- Second bar of a robot's upper arm. It isn't driven: a web ties it to a bar that is.
- All positions are from the shoulder axis, along the bar.
- Shoulder, 0 mm: the bar swings on an M3 screw held in a fixed support.
- Elbow, 80 mm: an M3 screw with a nylon locking patch is fixed in this bar, and the forearm swings on it.
- Web, 3 mm thick, on the centreline of one face: 5 mm tabs at 16 and 68.5 mm, M3 screw at 48.5 mm.
- The forearm's push rod runs parallel to the bar; when its servo stalls, the elbow screw takes 12 N along the bar.
- Between the forearm and the fixed support there is a space 3.4 mm wide.
- 1,000 a year, indoors.

The space of 3.4 mm sets the thickness: 3 mm sheet, with 0.2 mm free on each side. Acrylic gauged to ±0.1 mm still runs free there, and the laser cuts the whole outline without tooling.

Strength is no concern. At a web slot, 8.2 x 3 mm of section remains, so the push rod's 12 N gives 0.5 MPa. The forearm, of 3 mm sheet too, bears on the elbow screw 3.2 mm beside the bar's mid-plane; that bends the bar with up to 38 N mm and adds 3.1 MPa. The sum of 3.6 MPa is still small beside the 70 MPa or so at which acrylic breaks. The 11.5 mm width leaves about 4 mm on each side of the 3.3 mm slots.

The two ends differ because the screws do different jobs. At the shoulder the bar turns on its screw, so the hole is drilled to 3.15 mm, in a round head of 15 mm that gives the bar a broad face to run against the support. At the elbow the hole is tapped M3, and the screw's locking patch holds it still there, as it can't be tightened against the forearm. The web's clamping screw passes freely through 3.3 mm.

The part in OpenSCAD (millimetres):

```openscad
// Free bar.

$fn = 96;

T = 3;  // black extruded acrylic
PLAY = 0.3;  // of a tab in its slot
SLOT = T + PLAY;
FREE = 3.3;  // an M3 screw passes
PIVOT = 3.15;
TAPPED = 3;
ARM = 80;  // upper arm, forearm and the three rods
BAR_R = 5.75;
BAR_HEAD_R = 7.5;
TAB_L = 5;
FREE_BAR_TABS = [16, 68.5];
FREE_BAR_SCREW = 48.5;

module hole(d, x) {
    translate([x, 0]) circle(d = d);
}

// Two round ends on the x axis and the tangents between them.
module link(x0, r0, x1, r1) {
    hull() {
        translate([x0, 0]) circle(r0);
        translate([x1, 0]) circle(r1);
    }
}

module tab_slots(places) {
    for (x = places)
        translate([x, 0]) square([TAB_L + PLAY, SLOT], center = true);
}

linear_extrude(T)
    difference() {
        union() {
            link(0, BAR_R, ARM, BAR_R);
            circle(BAR_HEAD_R);
        }
        tab_slots(FREE_BAR_TABS);
        hole(PIVOT, 0);
        hole(FREE, FREE_BAR_SCREW);
        hole(TAPPED, ARM);
    }
```
